This reservoir holds about 4 litres of deionised water in a laboratory chiller, vented to the air, at 4 to 35 °C and for short spells 50 °C; 300 are needed a year, and no copper or brass may touch the water. It lies on 6 mm of foam on a shelf, in a pocket 160 mm deep and 480 mm long with the top cover 190 mm above the shelf, and is held down at both ends while the machine rolls over 5 mm sills. From the centre of its plan, x to the right and y to the back, its floor takes 16 mm spigots at (-163, -35), (-114, 40) and (162, 40), and its top a 58 mm filler neck at (-82, -6) and a 32 mm level switch boss at (46, 0), all of which must join without leaking.

For 300 tanks a year I want a cheap mould and no seams under water. Rotomoulding gives both: the tank comes out as one closed shell, from a mould that parts at half its height. HDPE leaves deionised water alone, and fittings of the same plastic can be welded to it.

The outside is 380 x 136 x 96 mm. With a 4 mm wall that holds about 4.1 litres, and in the 160 mm pocket it leaves 12 mm on average at front and back for insulation. Edges are rounded to 12 mm, so that the powder can coat the corners evenly.

The long flat faces would bulge under the water and give under the filler. A waist, 4 mm deep and 16 mm wide, runs right round the middle and stiffens them. The wall follows it at full thickness, and it passes between neck and level switch.

The five openings are milled after moulding, which places them more truly than a shrinking shell would.

CAD program (CadQuery, mm):

```python
"""Tank."""

import cadquery as cq

SHELF_TOP = 532
HATCH_AT = (-88, 419)
TANK_SIZE, TANK_WALL, TANK_CORNER, TANK_FOAM = (380, 136, 96), 4, 12, 6
TANK_AT = (-6, 435, SHELF_TOP + TANK_FOAM)
SPIGOTS = [(-163, -35), (-114, 40), (162, 40)]  # pump feed, bypass, return
SPIGOT_HOLE = 16
NECK_AT = (HATCH_AT[0] - TANK_AT[0], -6)
NECK_HOLE = 58
LEVEL_AT = (46, 0)
LEVEL_HOLE = 32


def tank_form(inset):
    """A rounded box with a stiffening waist round its middle."""
    length, depth, height = TANK_SIZE
    y, low, high = depth / 2 + 6, -6, height + 6
    r = TANK_CORNER + 6
    form = (
        cq.Workplane("XY", origin=(0, 0, inset))
        .box(length - 2 * inset, depth - 2 * inset, height - 2 * inset, centered=(True, True, False))
        .edges()
        .fillet(TANK_CORNER - inset)
    )
    path = (
        cq.Workplane("YZ")
        .moveTo(0, low)
        .lineTo(y - r, low)
        .tangentArcPoint((y, low + r), relative=False)
        .lineTo(y, high - r)
        .tangentArcPoint((y - r, high), relative=False)
        .lineTo(r - y, high)
        .tangentArcPoint((-y, high - r), relative=False)
        .lineTo(-y, low + r)
        .tangentArcPoint((r - y, low), relative=False)
        .close()
    )
    waist = cq.Workplane("XZ", origin=(0, 0, low)).circle(10 + inset).sweep(path)
    return form.cut(waist)


height = TANK_SIZE[2]
spigot_holes = cq.Workplane("XY").pushPoints(SPIGOTS).circle(SPIGOT_HOLE / 2).extrude(TANK_WALL)
top_holes = (
    cq.Workplane("XY", origin=(0, 0, height - TANK_WALL))
    .moveTo(*NECK_AT)
    .circle(NECK_HOLE / 2)
    .moveTo(*LEVEL_AT)
    .circle(LEVEL_HOLE / 2)
    .extrude(TANK_WALL)
)

result = tank_form(0).cut(tank_form(TANK_WALL)).cut(spigot_holes).cut(top_holes)
```
